This lining separates the plates in a shaker incubator from the ducts round them: a fan draws moist air at up to 50 °C up through it to a heater, and the air returns from both sides. In mm from the middle (x), the chamber's front face (y) and its floor (z), it stands between tank walls at x ±165, against the door opening's returns at x ±154.5 (M4 screws at y 15, z 38 and 168) and the back wall at y 301 (M4 at x ±145, z 21 and ±95, z 203), under a roof that is at z 206 in front. Its ceiling, underside at z 193, carries an 80 mm fan at y 185 (M4, 71.5 square) and four welded rails at x ±62 and ±128 for two 8 N water trays, while the drive shakes at up to 21 Hz; it is wiped with ethanol, and 600 are needed a year.

One sheet of 1 mm 304 stainless, laser-cut, folded into an upside-down U and polished for wiping, makes the ceiling and both side walls. It is 311 mm wide outside, which leaves a 9.5 mm duct on each side.

Each wall has 28 holes of 12 mm in two rows. Together they open 6,330 mm², more than the ducts' 2 x 9.5 x 299 = 5,680 mm², so the holes do not throttle the flow. Under the fan are 28 holes of 10 mm, too small for a 12 mm test finger.

The ceiling carries the fan and the water, so its front and rear edges are turned up to stiffen it. The front flange is 11 mm high, which keeps its top 2 mm lower than the roof. The ceiling's first resonance is estimated at 44 Hz, still to be tested. The 18 mm rear flange and a lug on each wall take the back wall's screws, in clinch nuts because the sheet is too thin to thread.

The part in FreeCAD (millimetres):

```python
"""Baffle. Ceiling and inner walls: air rises through the grille and comes back through the rows of holes.

The origin is in the middle, 20 mm behind the chamber's front face and 120 mm below its floor."""

import math
import FreeCAD as App
import Part
from FreeCAD import Vector

RIGHT = Vector(1, 0, 0)
AFT = Vector(0, 1, 0)
UP = Vector(0, 0, 1)
SIDES = (-1, 1)
CLEAR = {3: 3.4, 4: 4.5, 5: 5.5}  # clearance holes
CLINCH = {3: (4.2, 6.3, 1.5), 4: (5.4, 7.9, 2), 5: (6.4, 8.7, 2)}  # clinch nuts: shank, body, height

T = 1
FRONT = -20
OPEN_X = 153.5
FLOOR = 120
CEILING = 313
BACK = 281
RIB_X, RIB_H, BAFFLE_LUG_Z = 135, 11, 141
LUG = 18
AIR_HOLE, AIR_PITCH, AIR_ROWS = 12, 18, (170, 215)
INTAKE, INTAKE_HOLE = ((21, 11), (33, 17)), 10  # under the fan
FAN_AT = Vector(0, 165, CEILING + T)
FAN_PITCH = 71.5
# Each seat is a point and the direction out of it
BAFFLE_SCREWS = [(Vector(s * OPEN_X, -5, z), RIGHT * -s) for s in SIDES for z in (158, 288)]
LUG_SCREWS = [(Vector(s * x, BACK + T, z), AFT) for x, z in ((OPEN_X - 8.5, BAFFLE_LUG_Z), (95, CEILING + 10)) for s in SIDES]
FAN_HOLES = [(x * FAN_PITCH / 2, y * FAN_PITCH / 2) for x in SIDES for y in SIDES]
FAN_SCREWS = [(FAN_AT + Vector(x, y, -T), UP * -1) for x, y in FAN_HOLES]


def bent(along, points, t, start, end):
    """A folded strip from start to end along an axis. The points follow the outer face; the metal lies to their left."""
    plane = {
        "x": App.Placement(Vector(start, 0, 0), App.Rotation(Vector(1, 1, 1), 120)),
        "y": App.Placement(Vector(0, end, 0), App.Rotation(Vector(1, 0, 0), 90)),
        "z": App.Placement(Vector(0, 0, start), App.Rotation()),
    }[along]
    face = [Vector(u, v, 0) for u, v in points]
    left = [Vector(a.y - b.y, b.x - a.x, 0).normalize() for a, b in zip(face, face[1:])]
    other = [p + (m + n) * (t / (1 + m.dot(n))) for p, m, n in zip(face, left[:1] + left, left + left[-1:])]
    section = Part.Face(Part.makePolygon(face + other[::-1] + face[:1]))
    strip = section.extrude(Vector(0, 0, end - start))
    middle = Vector(0, 0, (end - start) / 2)
    for corners, radius in ((face[1:-1], 2 * t), (other[1:-1], t)):
        folds = [e for e in strip.Edges if any(e.CenterOfMass.distanceToPoint(p + middle) < 1e-4 for p in corners)]
        strip = strip.makeFillet(radius, folds)
    strip.Placement = plane
    return strip


def slab(xs, ys, zs):
    """A box between two values of x, of y and of z."""
    spans = (xs, ys, zs)
    return Part.makeBox(*(abs(b - a) for a, b in spans), Vector(*(min(s) for s in spans)))


def bores(seats, d, reach=6):
    """Holes that reach to both sides of each seat."""
    return [Part.makeCylinder(d / 2, 2 * reach, at - out * reach, out) for at, out in seats]


def grille(at, rings, d):
    angles = [(r, 2 * math.pi * k / count) for r, count in rings for k in range(count)]
    return bores([(at + Vector(r * math.cos(a), r * math.sin(a), 0), UP) for r, a in angles], d)


x, top, front, low, high = OPEN_X + 2 * T, CEILING + T, FRONT + 2 * T, BAFFLE_LUG_Z - LUG / 2, BAFFLE_LUG_Z + LUG / 2
baffle = bent("y", [(x, FLOOR), (x, top), (-x, top), (-x, FLOOR)], T, front, BACK)
baffle = baffle.cut([slab((-RIB_X - 1.5, RIB_X + 1.5), y, (CEILING, top)) for y in ((front, front + 3), (BACK - 3, BACK))])
baffle = baffle.cut(slab((-x, x), (BACK - 3, BACK), (low - 1.5, high + 1.5)))
ribs = bent("x", [(front, CEILING + RIB_H), (front, CEILING), (BACK, CEILING), (BACK, CEILING + LUG)], T, -RIB_X, RIB_X)
right_lug = bent("z", [(x, BACK - 4), (x, BACK), (x - LUG, BACK)], T, low, high)
left_lug = bent("z", [(LUG - x, BACK), (-x, BACK), (-x, BACK - 4)], T, low, high)
baffle = baffle.fuse([ribs, right_lug, left_lug]).removeSplitter()
baffle = baffle.cut(bores([(Vector(s * x, AIR_PITCH * k, z), RIGHT) for s in SIDES for k in range(1, 15) for z in AIR_ROWS], AIR_HOLE))
baffle = baffle.cut(grille(FAN_AT, INTAKE, INTAKE_HOLE) + bores(FAN_SCREWS, CLEAR[4]) + bores(BAFFLE_SCREWS + LUG_SCREWS, CLINCH[4][0], 3))

result = baffle
Part.show(result)
```
